Needed: 150 a year of the top plate of a spraying multicopter's hub. From the hub's centre, four arms run out on the diagonals in 46 mm wide clamps; M3 bolts at radius 70 and 102, 19 mm to either side of each arm, pull this plate down on them, and each arm can bring 34 N m upward. A 44 x 94 mm electronics deck, long side fore and aft, is lowered through the middle after the hub is bolted, and the flight controller on it stands up past this plate. A receiver of 36 x 22 mm is taped on top, 69 mm behind the centre, and the leads of a rod aerial and a status lamp must pass at the rear edge. The cover's inside is an octagon, 99 mm from the centre to its sides and 110 to its diagonals at this height.

What has to pass through this plate matters as much as what it holds, so it becomes a ring. I laser it from 2 mm 6061-T6; it is flat and needs no other forming.

The opening is an octagon 108 mm across, which lets the 94 mm deck down with 7 mm to spare at each end and leaves room for fingers at the plugs below. The outline lies 96 mm from the centre at the sides and 107 at the diagonals, about 3 mm inside the cover. Past the outer bolt holes that still leaves 3 mm of metal at the diagonals.

Each side has a notch 64 mm wide, cut back to 84 mm from the centre. The rear one passes the leads of the aerial and the lamp; the other three save weight. Between notch and opening the ring is 30 mm wide, enough for the 22 mm receiver and to carry the arms' load round the opening. Inside corners have 3 mm radii.

CAD program (CadQuery, mm):

```python
"""Upper plate."""

from math import cos, radians, sin, sqrt
import cadquery as cq

PLATE = 2
M3_CUT = 3.6
ARM_ANGLES = (45, 135, 225, 315)  # front right, front left, rear left, rear right
CLAMP_BOLT = 19
CLAMP_R = (70, 102)
HUB_FLAT, HUB_DIAGONAL = 105, 116
UPPER_INSET, UPPER_NOTCH, UPPER_WINDOW = 9, (64, 84), (54, 58)


def octagon(flat_x, flat_y, diagonal):
    x, y = diagonal * sqrt(2) - flat_y, diagonal * sqrt(2) - flat_x
    return [(flat_x, -y), (flat_x, y), (x, flat_y), (-x, flat_y), (-flat_x, y), (-flat_x, -y), (-x, -flat_y), (x, -flat_y)]


def polar(r, angle, across=0):
    a = radians(angle)
    return r * cos(a) - across * sin(a), r * sin(a) + across * cos(a)


CLAMP_HOLES = [polar(r, a, s * CLAMP_BOLT) for a in ARM_ANGLES for r in CLAMP_R for s in (1, -1)]

flat = HUB_FLAT - UPPER_INSET

result = (
    cq.Workplane("XY")
    .polyline(octagon(flat, flat, HUB_DIAGONAL - UPPER_INSET)).close()
    .polyline(octagon(UPPER_WINDOW[0], *UPPER_WINDOW)).close()
    .extrude(PLATE)
    .polarArray(flat, 0, 360, 4)
    .rect(2 * (flat - UPPER_NOTCH[1]), UPPER_NOTCH[0])
    .cutBlind(PLATE)
    .edges("|Z").fillet(3)
    .pushPoints(CLAMP_HOLES)
    .circle(M3_CUT / 2)
    .cutBlind(PLATE)
)
```
